We need the right half of the front of a pump wall for a bartender machine, flush with a 3 mm thick left half; quantity one. It is glued to a continuous backing.

Datum: the wall's centre line and lower edge. The wall is 110 mm high. The seam to the left half runs at 0 up to 17 mm, at +2 up to 50, at -1 up to 82, then at +2 to the top.

Four pumps show their rotors through 31 mm round openings, at (18.5, 27), (83.5, 27), (46.5, 80.5) and (111.5, 80.5). Each has M3 screws 25 mm to its left and right, with 6.9 mm flanged heads; the backing's holes place them. A left-hand pump at (-18.5, 80.5) also puts a screw in this half.

The end panel's inner face is at 152.5 mm; it is 3 mm thick, with a notch 3 mm deep in its front edge for a tab from 20 to 62 mm high. The lid's 3 mm tabs lie in the top edge at -19.5 to 19.5, 77 to 116 and from 145.5 mm outward, and may press down with 100 N.

Birch plywood, 3 mm, laser-cut: the panel is all outline and holes, and the laser follows the stepped seam as easily as a straight one. The steps key the halves in height while the glue sets.

At the first opening the seam leaves only 1 mm of wood. The backing has to carry that place, and the piece needs care until it is glued.

The screw holes are 4.5 mm, looser than an M3 screw needs, so that the backing alone sets the pumps' positions. The flanged heads still cover them.

Notches 3 mm deep take the lid's tabs. If this half takes all 100 N of the middle tab, it bears on about 17 x 3 mm, or 2 MPa. A 42 mm tab at the right enters the end's notch, so that the wall can't drop there.

CAD program (CadQuery, mm):

```python
"""Right pump panel, seen from the front. The wall's centre line is at x = 21, its lower edge at y = 0."""

import cadquery as cq

T = 3
PLAY = 0.2  # a notch is this much longer than its tab
MID = 21  # the wall's centre line
HEAD_W = 311
HEAD_LEFT, HEAD_RIGHT = MID - HEAD_W / 2, MID + HEAD_W / 2
PANEL_H = 110
PANEL_END_TABS = [(20, 62)]
PANEL_SEAM = [(0, 0), (0, 17), (2, 17), (2, 50), (-1, 50), (-1, 82), (2, 82), (2, PANEL_H)]  # from the centre line
TOP_TABS = [(HEAD_LEFT, HEAD_LEFT + 10), *[(MID + x - 19.5, MID + x + 19.5) for x in (-96.5, 0, 96.5)], (HEAD_RIGHT - 10, HEAD_RIGHT)]
PUMP_PITCH, ROW_SHIFT = 65, 28
LOWER_ROW, UPPER_ROW = 27, 80.5  # up the panel
SEAT_D, SEAT_SCREWS, SEAT_SCREW_D = 31, 50, 4.5
SEATS = [(MID + s * ROW_SHIFT / 2 + (k - 1.5) * PUMP_PITCH, row) for s, row in ((1, UPPER_ROW), (-1, LOWER_ROW)) for k in range(4)]

panel = (
    cq.Workplane("XY")
    .polyline([(MID + x, y) for x, y in PANEL_SEAM] + [(HEAD_RIGHT - T, PANEL_H), (HEAD_RIGHT - T, 0)])
    .close()
    .extrude(T)
)

for start, end in PANEL_END_TABS:
    panel = panel.moveTo(HEAD_RIGHT - T / 2, (start + end) / 2).rect(T, end - start).extrude(T)

for start, end in TOP_TABS:
    notch = cq.Workplane("XY").moveTo((start + end) / 2, PANEL_H - T / 2).rect(end - start + PLAY, T).extrude(T)
    panel = panel.cut(notch)

seats = cq.Workplane("XY").pushPoints(SEATS).circle(SEAT_D / 2).extrude(T)
screws = (
    cq.Workplane("XY")
    .pushPoints([(x + s * SEAT_SCREWS / 2, y) for x, y in SEATS for s in (-1, 1)])
    .circle(SEAT_SCREW_D / 2)
    .extrude(T)
)

result = panel.cut(seats).cut(screws)
```
